Two moving raceways flank the fixed rail of a small linear guide, and 6,000 of them are needed a year. Measured outward from the centre line of its row of crossed rollers, 2.5 mm in diameter, the raceway's carrier offers a wall at 10 mm, a floor 2.8 mm below and three M3 screws at 5.5 mm, 15 mm apart; on one side of the guide the wall stands at 10.3 mm instead, and set screws in it push the piece toward the rollers before it is tightened. The rail's face is 0.5 mm to the other side of the centre line and starts 15 mm ahead of this piece's rear end when retracted, a 35 mm cage has to fit in the shared length, both ends take an M2.5 screw at 4 mm for a closing plate, and the worst roller presses with about 190 N.

With 190 N on 1.5 mm of flank the contact reaches about 1,900 MPa, so the raceway must be hard. O1 tool steel is milled soft from flat bar, induction hardened along the raceway, and ground on four sides and in the groove.

The section is 9.5 x 5.6 mm. It fills the space from the 10 mm wall to a 1 mm gap at the rail, with the rollers at half height. On the adjustable side 0.3 mm stays free behind it. At 52 mm long it shares 37 mm with the rail when retracted, 2 mm more than the cage.

Both ends are alike and the section is symmetrical about the rollers, so one piece serves either side. The screw holes are 3.4 mm wide and let the adjustable bar shift.

A 0.4 mm slit at the groove's root gives the wheel its run-out. It leaves 2 mm of steel beside the screw holes, but only 0.95 mm beside the end threads. That is the thin spot, and hardening only the raceway keeps it tough.

The part in CadQuery (millimetres):

```python
"""Guide bar. The origin lies midway on the rollers' centre line. Both ends are alike, so one bar serves both sides."""

import math
import cadquery as cq

PITCH = {2.5: 0.45, 3: 0.5, 4: 0.7, 5: 0.8}
TAP_DRILL = {2.5: 2.05, 3: 2.5, 4: 3.3, 5: 4.2}
CLEAR = {2.5: 2.7, 3: 3.4, 4: 4.5}
MOUTH = {2.5: 2.8, 3: 3.4, 4: 4.5, 5: 5.6}
CHIP_ROOM = 2  # pitches of drilled hole under a blind thread
DRILL_POINT = 140
EDGE = 0.3  # lead-in chamfers
FLOOR_Z = 5.7
DATUM_WALL = -18.5
RACE_Z = 8.5
ROLLER_D = 2.5
RACE_GAP, ROOT_W, ROOT_X = 1, 0.4, 1.8  # gap between rail and bar; relief slit, and its floor from the rollers' centre line
RACE_MOUTH_D = 3.4  # lead-in at both ends of each raceway
VEE = ROLLER_D / math.sqrt(2)  # from the rollers' centre line to the apex of a V
RAIL_W = 16
ROW_X = (RAIL_W + RACE_GAP) / 2
BAR_W, BAR_H = -DATUM_WALL - ROW_X - RACE_GAP / 2, 2 * (RACE_Z - FLOOR_Z)
BAR_L, BAR_SCREW_X, BAR_SCREW_PITCH = 52, 14, 15
STOPPER_M = 2.5
BAR_STOPPER_X = 12.5
STOPPER_THREAD = 5.5
BAR_SCREW = (3, 10)


def point_depth(d):
    return d / 2 / math.tan(math.radians(DRILL_POINT / 2))


def end_room(x, corners):
    """A round room in the +Y end of the bar, from its half section (radius, y) with y = 0 on the end face."""
    return (
        cq.Workplane("XY", origin=(x, BAR_L / 2, 0))
        .polyline(corners)
        .close()
        .revolve(360, (0, 0, 0), (0, 1, 0))
    )


def tapped_hole(x, m, thread):
    """The room of a countersunk blind thread with its drill point."""
    r, core, top = m / 2, TAP_DRILL[m] / 2, MOUTH[m] / 2
    drilled = thread + CHIP_ROOM * PITCH[m]
    tip = drilled + point_depth(2 * core)
    return end_room(
        x,
        [(0, 0), (top, 0), (r, r - top), (r, -thread), (core, -thread), (core, -drilled), (0, -tip)],
    )


def raceway():
    """The square room of a roller row, with a slit at both roots in which the grinding wheel runs out."""
    room = cq.Workplane("XZ").polygon(4, 2 * VEE).extrude(BAR_L / 2, both=True)
    slit = cq.Workplane("XZ").rect(2 * ROOT_X, ROOT_W).extrude(BAR_L / 2, both=True)
    return room.union(slit)


def raceway_mouth():
    """The room of a raceway's lead-in."""
    return end_room(0, [(0, 0), (RACE_MOUTH_D / 2, 0), (0, -RACE_MOUTH_D / 2)])


bar = (
    cq.Workplane("XY")
    .box(BAR_W, BAR_L, BAR_H)
    .translate(((RACE_GAP + BAR_W) / 2, 0, 0))
    .edges("|Y and >X")
    .chamfer(EDGE)
    .cut(raceway())
)
bar = (
    bar.faces(">Z")
    .workplane(origin=(BAR_SCREW_X - ROW_X, 0, 0))
    .rarray(1, BAR_SCREW_PITCH, 1, 3)
    .hole(CLEAR[BAR_SCREW[0]])
)
for room in (tapped_hole(BAR_STOPPER_X - ROW_X, STOPPER_M, STOPPER_THREAD), raceway_mouth()):
    bar = bar.cut(room).cut(room.mirror("XZ"))

result = bar
```
